The camera of an underwater vehicle is tilted by a small gearmotor in a sealed can. The nose closes the can's front and carries the output shaft. One per vehicle, 40 a year; 30 bar, sea water.

Datum: the can's front face; depths count into the can.
- Can: 30 mm outside; bore 27 H8 to 5 mm, M26 x 1 thread from 5 to 11, then bore 25 to an inner wall at 16.7.
- Shaft: 10 mm, with a collar between two bearings of 10 x 19 x 5. The bearings lie at 0.5 to 5.5 and 11.5 to 16.5. The rear one leans on the can's wall, which takes the sea's push on the shaft.
- Shaft seal: 10 x 16 x 4, pressed in from the front. The sea pushes it inward.
- The camera's cradle turns 6 mm ahead of the datum.
- The nose must come out for a new seal.

Both bearings and the seal run on one shaft, so their seats belong in one part. I turn it from 6061. The two bearings share a single 19 mm bore, cut in the same chucking as thread and spigot, so they can't be out of line.

Only 6 mm are free ahead of the can. The nose uses 5: 4 for the seal and 1 for a web that backs it. The sea bends the web's free edge, 2.3 mm wide, to about 3 x 2.3² / 2 x 6 = 48 MPa.

A 26.95 mm spigot carries a 1.5 mm O-ring in a groove 1.25 deep to the bore, a 17% squeeze. The M26 x 1 thread follows. Behind it a skirt 24 mm across reaches into the can round the rear bearing, with a 2.5 mm wall. It ends 0.2 mm short of the can's wall. Two holes in the front face take a pin spanner.

The part in build123d (millimetres):

```python
"""Drive nose: z runs along the shaft and out of the can, 0 at the nose's front face; the can's front face is at z = -5."""

from build123d import *

SLIP = 0.05
BEARINGS = {"695": (5, 13, 4), "6800": (10, 19, 5)}  # bore, outside, width
SEAL_WEB, SEAL_PLAY = 1, 0.4  # the web that backs a shaft seal against the sea, and its play round the shaft
GROOVE = (2, 1.25)
DRIVE_D = 30
DRIVE_CAN = (-5, -82)
DRIVE_LAND, DRIVE_THREAD, DRIVE_SPIGOT = 27, 26, 10
DRIVE_SEAL = (10, 16, 4)
DRIVE_RELIEF = 15
DRIVE_PIN_HOLE = 11
DRIVE_PIN = (2.5, 2.5)
SKIRT_D, SKIRT_Z = 24, (-5.5, -21.5)  # the nose's skirt, and the outer faces of the two bearings in it


def half_section(points):
    """Half of a turned section through (r, z), or (r, z, size) where the corner is chamfered."""
    path = []
    for before, (r, z, *size), after in zip(points[-1:] + points, points, points[1:] + points[:1]):
        here = Vector(r, 0, z)
        path += [here + (Vector(p[0], 0, p[1]) - here).normalized() * size[0] for p in (before, after)] if size else [here]
    return Face(Wire.make_polygon(path))


def groove(r, z, size, play=SLIP):
    """An O-ring groove in a spigot of radius r, listed downward; its depth counts from the bore."""
    width, root = size[0], r + play / 2 - size[1]
    return [(r, z + width / 2), (root, z + width / 2), (root, z - width / 2), (r, z - width / 2)]


def screwed_spigot(land, thread, shoulder, seal, end):
    """A sealed spigot from its shoulder down: land with O-ring groove, relief, fine thread."""
    r, root = (land - SLIP) / 2, thread / 2 - 0.75
    return [(r, shoulder), *groove(r, seal, GROOVE), (r, seal - 2), (root, seal - 2), (root, seal - 3.5), (thread / 2, seal - 3.5), (thread / 2, end, 0.7)]


def seal_seat(seal, seat, relief, shoulder, face):
    """From a bearing's seat outward: its shoulder, the relief of its inner ring, the web, and the seat of the shaft seal."""
    shaft, outside, deep = seal
    way, floor = (shaft + SEAL_PLAY) / 2, face - deep
    return [(seat / 2, shoulder), (relief / 2, shoulder), (relief / 2, floor - SEAL_WEB), (way, floor - SEAL_WEB), (way, floor), (outside / 2, floor), (outside / 2, face, 0.3)]


def drilled(diameter, depth):
    Cylinder(diameter / 2, depth, align=(Align.CENTER, Align.CENTER, Align.MAX), mode=Mode.SUBTRACT)


face = 0

seat, shoulder, (front, back) = BEARINGS["6800"][1], DRIVE_CAN[0], SKIRT_Z
end = shoulder - DRIVE_SPIGOT - 0.5
with BuildPart() as part:
    revolve(half_section([
        (DRIVE_D / 2, face, 0.8), (DRIVE_D / 2, shoulder), *screwed_spigot(DRIVE_LAND, DRIVE_THREAD, shoulder, shoulder - 2.2, end),
        (SKIRT_D / 2, end), (SKIRT_D / 2, back, 0.3), (seat / 2, back, 0.4), *seal_seat(DRIVE_SEAL, seat, DRIVE_RELIEF, face + front, face),
    ]))
    with Locations((-DRIVE_PIN_HOLE, 0, face), (DRIVE_PIN_HOLE, 0, face)):  # for a pin spanner
        drilled(*DRIVE_PIN)

result = part.part
```
